In a robot's wrist, two taper roller bearings sit in one eye. Their inner rings are clamped toward each other on a 39.98 mm shaft, and this part keeps them apart.

Neighbours, from the eye's middle:
- Inner rings, 40 mm bore, begin at ±19 mm. The cages need room outside 47 mm diameter for the last 5 mm before each ring.
- Between the cups the eye's bore is 60 mm. The small end of each pressed-in cup is 56.5 mm.

Requirements: set 0.03 mm of preload at assembly, whatever the bearings' tolerances. It must come out with both cups in place. The shaft goes in last and blind, with a 2.5 mm chamfer on its tip, and has to pick the part up. Clamping force is about 40 kN. 200 a year.

It is a sleeve, turned from C45 tube and parted off 39 mm long. A fitter measures the play and faces one end, so it stays soft. That end has 1 mm of stock. 38 mm is the gap between nominal bearings, and each may be 0.2 mm over in total width with an inner ring 0.12 mm under, which opens the gap by up to 2 × 0.32 = 0.64 mm. A 38 mm sleeve would leave such a pair clamped with 0.64 mm of preload instead of 0.03. With the 39 mm blank in place, any pair has 0.36 to 1 mm of play. The fitter faces off 0.03 mm more than he measures, and chamfers that end again.

The bore is 40.2, free on the shaft. The ends are 47 across for 5 mm, clear of the cages; the one with the stock is 6 mm long until it is faced. After chamfers each end face has about 290 mm², so 40 kN gives 138 MPa, safe for C45.

Between the ends I leave a belt 55 across. It passes the 56.5 mm cup, so the spacer comes out without pulling a cup. The belt also solves the blind assembly. Lying in the 60 mm bore, the spacer drops by only (60 − 55) ÷ 2 = 2.5 mm. The shaft's 2.5 mm chamfer still enters the bore and lifts it into line. A plain 47 mm sleeve would drop 6.5 mm and block the shaft.

The model, in CadQuery:

```python
"""Wrist spacer."""

import cadquery as cq

LEAD = 0.8  # lead-in chamfers

ROLLER_BORE = 40
CONE_SPACER = 47
WRIST_CUP = 19
WRIST_BELT = 55
WRIST_SPACER_STOCK = 1  # on one end, which is faced at assembly for 0.03 of preload

belt = (
    cq.Workplane("XY")
    .circle(WRIST_BELT / 2)
    .extrude(WRIST_CUP - 5, both=True)
    .faces("<Z or >Z")
    .edges()
    .chamfer(0.5)
)

result = (
    cq.Workplane("XY", origin=(0, 0, -WRIST_CUP))
    .circle(CONE_SPACER / 2)
    .extrude(2 * WRIST_CUP + WRIST_SPACER_STOCK)
    .faces("<Z or >Z")
    .edges()
    .chamfer(0.5)
    .union(belt)
    .faces(">Z")
    .workplane(origin=(0, 0, 0))
    .hole(ROLLER_BORE + 0.2)
    .faces("<Z or >Z")
    .edges(cq.selectors.RadiusNthSelector(0))
    .chamfer(LEAD)
)
```
